This plate is the outer cheek of a box that carries one sprung road wheel under a steel track beam. Take the pivot axis as datum, with forward, up and outward positive.

The wheel's link turns on a 20 mm pin at the datum; its axle is 90 mm forward. A 6.35 mm cross web stands behind the pivot, its front face at -24.3 mm. A spring shelf, 6.35 mm thick, is centred 38 mm forward with its underside 62 mm up. An opposite inner plate reaches only 72 mm up, so above that yours works with the web alone. The beam's flat inner face begins 105.2 mm up and lies 30.8 mm outward of the track's middle plane.

Beside this plate the link reaches 25.3 mm outward, and at its axle, ahead of the plate, 47 mm; a tyre runs from 35 mm. Guide lugs rise to 34 mm below the pivot. The wheel can push up with 3.4 kN. The shop needs 80 a year.

Only 9.7 mm separates the link from the tyre, so this has to be a flat plate. At 4.76 mm thick against the beam's face, it clears the link by 0.7 mm and the tyre by 4.2 mm.

The weakest place is just under the beam, where the plate is 65.8 mm wide. If it took the fore-and-aft bending alone, 3.4 kN x 90 mm over 3,430 mm³ gives about 90 MPa; the web takes the bending across the plate. S355 leaves ample room for side loads and shocks.

The plate laps 25 mm onto the beam for its weld. Its front edge swells to 48 mm forward to support the spring shelf, and its rear edge runs 2.2 mm past the web as a land for the weld. The foot ends 25 mm below the pivot, clear of the lugs, with about 13 mm of metal under the hole.

It is laser-cut, with the pivot hole left at 19 mm. After welding, the hole is bored and then reamed to the 20 mm drawn, in line with the inner plate's, which takes the pin's 13 mm spigot, since welding would pull the two out of line.

CAD program (CadQuery, mm):

```python
"""First hanger. It stands close behind the first wheel, in the beam's shadow.

The origin is on the pivot axis, in the middle of the plate's thickness. x runs aft, so the brief's forward is -x; y is up.
"""

import cadquery as cq

PLATE_5 = 4.76
PLATE_6 = 6.35
CARCASS = 14
TREAD = 12
AXLE_Z = 280  # sprocket, beam and idler
WHEEL_D = 160
WHEEL_PITCH = 235
SINK = 0.4  # of wheels and rollers into the track's rubber
WHEEL_Z = CARCASS + TREAD + WHEEL_D / 2 - SINK
FIRST_WHEEL_X, WHEEL_RISES = 135, (0, 0, 0, 0, 0, 21)  # the last wheel leads the track up to the idler
WHEELS = [(FIRST_WHEEL_X + k * WHEEL_PITCH, WHEEL_Z + rise) for k, rise in enumerate(WHEEL_RISES)]
REACH, DROP = 90, 19  # from the pivot to the wheel's axle
LINK_WAYS = (-1, -1, 1, -1, -1, 1)
PIVOTS = [(x - way * REACH, z + DROP) for (x, z), way in zip(WHEELS, LINK_WAYS)]
HANGER_WEB_T, HANGER_LAND = PLATE_6, 2.2  # the hanger's web is the bump stop; arm and cheek run on past it for the weld
HEEL = (WHEEL_PITCH - HANGER_WEB_T) / 2 - REACH
PAD_TOP = 6
PIVOT_D = 20
RUBBER_L = 56
SHELF_Z = PAD_TOP + RUBBER_L
ARM_LAP = 25
ARM_FOOT = -25
ARM_NOSE, ARM_SHOULDER, CHEEK_TOP = (-21, -22, 22), (-48, SHELF_Z), SHELF_Z + PLATE_6 + 4  # from a leading link's pivot
BEAM_H = 100.4
BEAM_LOW = AXLE_Z - BEAM_H / 2

TWIN_X = 2 * HEEL + HANGER_WEB_T
ARM_HEEL = (TWIN_X / 2 + HANGER_WEB_T / 2 + HANGER_LAND, ARM_FOOT)
ARM_TOP = BEAM_LOW + ARM_LAP - PIVOTS[0][1]

nose_x, nose_y, nose_r = ARM_NOSE

hanger = (
    cq.Workplane("XY")
    .polyline([
        (nose_x, nose_y),
        ARM_HEEL,
        (ARM_HEEL[0], ARM_TOP),
        (-ARM_HEEL[0], ARM_TOP),
        (-ARM_HEEL[0], CHEEK_TOP + 16),
        (ARM_SHOULDER[0], CHEEK_TOP),
        ARM_SHOULDER,
    ])
    .close()
    .extrude(PLATE_5 / 2, both=True)
    # every corner but the nose
    .edges("|Z")
    .filter(lambda e: e.Center().x > 0 or e.Center().y > 0)
    .fillet(6)
    # the nose, round the pivot
    .edges(cq.selectors.NearestToPointSelector((nose_x, nose_y, 0)))
    .fillet(nose_r)
    .faces(">Z")
    .workplane(origin=(0, 0, 0))
    .hole(PIVOT_D)
)

result = hanger
```
